The cast base of our robot is open underneath, and a bundle of cables lies coiled in that hollow. Close it from below.

Seen from the waist axis, the base's underside is a ring with an outer radius of 348 mm. A straight wall crosses it at x = 182 to 200 mm, and everything beyond that wall is already closed. The casting has M6 threads at a radius of 338 mm, at 75°, 105°, 165°, 195°, 255° and 285°, and two more in the wall at x = 191, y = ±130. The underside is 15 mm above the floor.

The cover carries only the cables' weight. Water and dirt fall down the middle of the robot and must not collect. It comes off rarely, for cable work. 400 a year.

This is a cover with almost no load, so it is a flat sheet: 3 mm S235, laser-cut and painted. Under the casting it leaves 12 mm to the floor. M6 cap heads take 6 mm of that, so nothing needs countersinking.

The outline is a disc of 347 mm radius, 1 mm inside the casting's edge, so it never sticks out where a foot could catch it. A straight cut at x = 206 mm ends it just past the cross wall, since the space beyond is closed already.

Eight 6.6 mm holes match the threads. The two in the wall hold the long straight edge, which would otherwise hang free.

Four 10 mm drains sit on a 120 mm circle round the middle, close to where water and dirt come down. They are large enough not to clog with damp dust at once.

CAD program (build123d, mm):

```python
"""Bottom plate."""

import math
from dataclasses import dataclass
from build123d import *

PZ = (0, 0, 1)
MZ = (0, 0, -1)
BOTH = (1, -1)
PITCH = {3: 0.5, 4: 0.7, 5: 0.8, 6: 1, 8: 1.25, 10: 1.5, 12: 1.75, 16: 2, 20: 2.5}  # ISO 261, coarse
CLEAR = {3: 3.4, 4: 4.5, 5: 5.5, 6: 6.6, 8: 9, 10: 11, 12: 13.5, 16: 17.5, 20: 22}  # ISO 273, medium


def polar(r, angle, centre=(0, 0)):
    return centre[0] + r * math.cos(math.radians(angle)), centre[1] + r * math.sin(math.radians(angle))


def bolt_circle(d, count, start=0, centre=(0, 0)):
    return [polar(d / 2, start + 360 * k / count, centre) for k in range(count)]


def at_z(z, points):
    return [(a, b, z) for a, b in points]


@dataclass
class Holes:
    """Like holes in one face: their mouths, the face's normal, and drill, tap, ream or cut (by laser, with the outline)."""
    at: list
    out: tuple
    d: float
    depth: float
    kind: str = "drill"
    through: bool = False
    sink: tuple = ()  # counterbore: diameter, depth
    cone: float = 0  # countersink, 90 degrees
    broken: float = 0  # chamfer on the counterbore's mouth


DRUM_R = 348
DRUM_WALL = 18
BOX_END = 392
PARTITION = (200 - DRUM_WALL, 200)
BOTTOM_SCREWS = [polar(DRUM_R - 10, a) for a in (75, 105, 165, 195, 255, 285)] + [(sum(PARTITION) / 2, s * 130) for s in BOTH]
BOTTOM_SHEET = 3
BOTTOM_HOLES = {
    "rim": Holes(at_z(0, BOTTOM_SCREWS), MZ, CLEAR[6], BOTTOM_SHEET, "cut", True),
    "drains": Holes(at_z(0, bolt_circle(120, 4, 45)), MZ, 10, BOTTOM_SHEET, "cut", True)}


def outline(points, plane=Plane.XY):
    """A sketch through corners (x, y) or (x, y, radius)."""
    with BuildSketch(plane) as sketch:
        with BuildLine():
            path = []
            for k, p in enumerate(points):
                before, here, after = (Vector(q[:2]) for q in (points[k - 1], p, points[(k + 1) % len(points)]))
                if len(p) < 3 or not p[2]:
                    path.append((here, here))
                    continue
                a, b = (before - here).normalized(), (after - here).normalized()
                half = math.acos(a.dot(b)) / 2
                reach = p[2] / math.tan(half)
                ThreePointArc(here + a * reach, here + (a + b).normalized() * (p[2] / math.sin(half) - p[2]), here + b * reach)
                path.append((here + a * reach, here + b * reach))
            for (_, start), (end, _) in zip(path, path[1:] + path[:1]):
                if (end - start).length > 1e-6:
                    Line(start, end)
        make_face()
    return sketch.sketch


def facing(at, out=PZ, x=None):
    return Plane(origin=at, x_dir=x, z_dir=out).location


def round_body(points, at=(0, 0, 0), out=PZ):
    """A profile (r, z) revolved about an axis."""
    with BuildPart() as part:
        revolve(outline(points, Plane.XZ), Axis.Z)
    return part.part.moved(facing(at, out))


def cut(*tools):
    add(list(tools), mode=Mode.SUBTRACT)


def tap_drill(d):
    return round(d - PITCH[d] + 0.01, 1)


def drill(*sets):
    """Cuts sets of holes. The drill of a blind thread runs three pitches further."""
    for h in sets:
        r = h.d / 2
        mouth = [(h.sink[0] / 2, 0.5), (h.sink[0] / 2, -h.sink[1]), (r, -h.sink[1])] if h.sink else [(h.cone / 2, 0), (r, r - h.cone / 2)] if h.cone else [(r, 0)]
        if h.broken:
            mouth[:1] = [(h.sink[0] / 2 + h.broken, 0), (h.sink[0] / 2, -h.broken)]
        floor = [(r, -h.depth)]
        if h.kind == "tap" and not h.through:
            floor += [(tap_drill(h.d) / 2, -h.depth), (tap_drill(h.d) / 2, -h.depth - 3 * PITCH[h.d])]
        tool = round_body([(0, mouth[0][1]), *mouth, *floor, (0, floor[-1][1])])
        cut(*(tool.moved(facing(p, h.out)) for p in h.at))


def rectangle(x, y, r=0):
    return [(x[0], y[0], r), (x[1], y[0], r), (x[1], y[1], r), (x[0], y[1], r)]


with BuildPart() as part:
    with BuildSketch():
        Circle(DRUM_R - 1)
        cut(outline(rectangle((PARTITION[1] + 6, BOX_END), (-DRUM_R, DRUM_R))))
    extrude(amount=BOTTOM_SHEET)
    drill(*BOTTOM_HOLES.values())

result = part.part
```
